A gripper's Tr8 x 2 screw ends in a journal 4.97 mm in diameter, which turns in a sintered bronze bush with a 13 mm flange. The thread stops 5.1 mm short of that flange, and its cut end is a ragged, partial face. Something smooth must take the end thrust in between, with about 0.1 mm of play.

When the jaws open fully, a carriage with a 10.3 mm bore runs over this place right up to the bush. Thrust is at most 90 N, at about 1,000 turns a minute, for seconds at a time. One per gripper, five grippers a year.

The cut end of the thread would scrape the soft bronze, so a plain collar on the journal gives the bush a complete flat ring to run on.

It is 5 mm long, which leaves the 0.1 mm of play. The carriage sets the outside diameter: 9.5 mm passes through its 10.3 mm bore with 0.4 mm all round, so no stroke is lost. That also leaves no height for a set screw. The collar is bonded to the journal instead, with a 5 mm bore. Thrust presses it against the end of the thread, so the adhesive only has to keep it turning with the screw.

Inside the 0.3 mm chamfers, the running face has about 38 mm². At 90 N that is 2.4 MPa, light for oiled bronze. It is turned from free-cutting steel, with the running face finished smooth and square to the bore.

CAD program (build123d, mm):

```python
"""Thrust collar. Is bonded against the thread's cut end, and turns a whole face to the bush"""

import math
from build123d import *

EASE = 0.3
GRIP_JOURNAL = 5
THRUST_D = 9.5
THRUST_L = 5


def corners(points):
    """Each corner as the points that replace it: (x, y) stays sharp, (x, y, r) is rounded, (x, y, -c) is chamfered."""
    out = []
    for k, (x, y, *size) in enumerate(points):
        here = Vector(x, y)
        if not size:
            out.append([here])
            continue
        back, on = ((Vector(*points[j % len(points)][:2]) - here).normalized() for j in (k - 1, k + 1))
        half = math.radians(back.get_angle(on)) / 2
        run = size[0] / math.tan(half) if size[0] > 0 else -size[0]
        crest = [here + (back + on).normalized() * (size[0] / math.sin(half) - size[0])] if size[0] > 0 else []
        out.append([here + back * run, *crest, here + on * run])
    return out


def closed(arcs):
    """The face inside a chain of points, chamfers and three-point arcs, joined by straight lines."""
    edges = []
    for arc, following in zip(arcs, arcs[1:] + arcs[:1]):
        if len(arc) > 1:
            edges.append(Edge.make_three_point_arc(*arc) if len(arc) == 3 else Edge.make_line(*arc))
        if (arc[-1] - following[0]).length > 1e-6:
            edges.append(Edge.make_line(arc[-1], following[0]))
    face = Face(Wire(edges))
    return face if face.normal_at().Z > 0 else -face


def outline(*points):
    return closed(corners(points))


def half(section):
    """A half section (radius, z), ready to revolve about z."""
    return Plane.XZ * outline(*section)


def tube_section(bore, d, length, edge=EASE):
    return [(bore / 2, 0, -edge), (d / 2, 0, -edge), (d / 2, length, -edge), (bore / 2, length, -edge)]


THRUST_COLLAR = tube_section(GRIP_JOURNAL, THRUST_D, THRUST_L)
section = THRUST_COLLAR

with BuildPart() as part:
    revolve(half(section), Axis.Z)

result = part.part
```
